Stretch film gets its tension by running round a braked roller. The roller's metal core is too smooth to hold the film, so it needs a gripping cover.

- Core: 70 mm diameter, 514 mm long. A brake ring covers its top 3 mm.
- Film: 500 mm wide; its lower edge runs 8 mm above the core's lower end. It wraps the roller by more than half a turn.
- Film pull from the brake: up to 115 N, all of it passed to the core.
- Nearby rollers leave a free radius of 78 mm round the core's axis.
- Indoor use, dust, some tackiness from the film.
- Yearly need: 300.

Plain NBR rubber grips polyethylene film without any surface pattern, and it comes as extruded tube. So the part is one cut to length, with no mould.

On the core the tube is about 90 mm outside. That leaves a wall of 10 mm to wear, stays 33 mm clear of the nearest roller, and keeps the brake torque down to 115 N x 0.045 m = 5.2 N m.

A bore of 70.1 mm would slide over the 70 mm core with room for a film of glue. Extruded tube can't keep to that: at this size its bore varies by more than 1 mm either way, so some tubes would jam and others hang loose. So the tube has 68 mm bore and 88 mm outside. It is stretched onto the core over wet, slow-setting glue, where it measures about 90 mm. Stretching shortens it by about 6 mm, so it is cut 520 mm long, and its upper end is trimmed on the core before the brake ring goes on. The model below shows the tube as cut, before it is stretched.

The joint is lightly loaded: 5.2 N m is about 150 N at the core's surface, spread over more than 1,100 cm². Glue is enough.

A trimmed length of 508 mm, begun 2 mm above the core's lower end, covers the web with 6 mm to spare below and 2 mm above, and ends 1 mm short of the brake ring.

The part in FreeCAD (millimetres):

```python
"""Brake sleeve as cut, before it is stretched onto the core. Its lower end is on z = 0, which lies 2 mm above the core's lower end."""

import FreeCAD as App
import Part
from FreeCAD import Vector

FLOOR_Z = 58
BRAKE_D = 90
BRAKE_CORE = 70
BRAKE_Z = (FLOOR_Z + 6, 578)
RING_SKIRT = 3
BRAKE_SLEEVE_L = BRAKE_Z[1] - BRAKE_Z[0] - RING_SKIRT - 3  # trimmed on the core
SLEEVE_STRETCH, SLEEVE_SPARE = 2, 12  # as cut, the tube is so much smaller in both diameters, and so much longer


def make_brake_sleeve():
    length = BRAKE_SLEEVE_L + SLEEVE_SPARE
    sleeve = Part.makeCylinder((BRAKE_D - SLEEVE_STRETCH) / 2, length)
    bore = Part.makeCylinder((BRAKE_CORE - SLEEVE_STRETCH) / 2, length + 2, Vector(0, 0, -1))
    return sleeve.cut(bore)


result = make_brake_sleeve()
Part.show(result)
```
